Guardrail frames on a work platform lift out by hand. Where the free end of one frame's rail meets the next frame, a peg has to hold it in line. Design the piece that carries the peg.

- Rails and posts are 35 mm square tube.
- At twelve places it stands out from a post's face. The neighbour's rail ends 4 mm from that face, with a 12 mm hole 34 mm from its end.
- At two places it sits on top of a handrail's end, and the peg's axis is 25.5 mm beyond that end.
- The peg is a 10 x 24 mm dowel, held tight.
- Load at the peg: 1 kN down when someone sits on a rail, or 500 N sideways.
- It must not stick out beside the rail.
- 168 a year.

The peg's axis is 4 + 34 = 38 mm from the post. A flat tab with one hole there does the job, and laser cutting suits 168 a year.

I make it 35 wide, flush with the tubes, and 60 long, so 17 mm of metal remains beyond the hole. Sitting on the rail is the hard case: 1,000 x 38 = 38 N m on a section of 35 x 6 is 38,000 / 210 = 181 MPa, under the 235 of the S235. At 5 mm thick it would be 261 MPa, so 6 mm it is. The sideways load gives only 16 MPa.

The dowel is pressed into the 10 mm hole and stands 18 mm out of the tab. A laser-cut hole can stray by 0.1 mm, and a loose dowel would drop out, so the hole is cut at 9 mm, drilled to 9.8 and reamed to 10 N7. That grips an m6 dowel by 0.010 to 0.034 mm. The model still has this hole at 10 mm, not at the 9 mm that the laser should cut. The same tab serves the two handrail places, where it laps the rail by 12.5 mm. Its free corners are rounded to 4 mm for hands. The laser leaves sharp edges, and two of the tabs lie where hands slide along the handrail, so the outline is broken by 0.4 mm on both faces before the tab is welded on.

CAD program (CadQuery, mm):

```python
"""Rail tab."""

import cadquery as cq

RAIL_TAB = (60, 35, 6)
PEG_X = 38
EDGE_BREAK = 0.4  # chamfer on cut edges that a hand meets

length, width, t = RAIL_TAB
tab = (
    cq.Workplane("XY")
    .box(length, width, t, centered=(False, True, False))
    .edges("|Z and >X")
    .fillet(4)
    .faces("|Z")
    .edges()
    .chamfer(EDGE_BREAK)
    .faces(">Z")
    .workplane(origin=(PEG_X, 0, 0))
    .hole(10)
)

result = tab
```
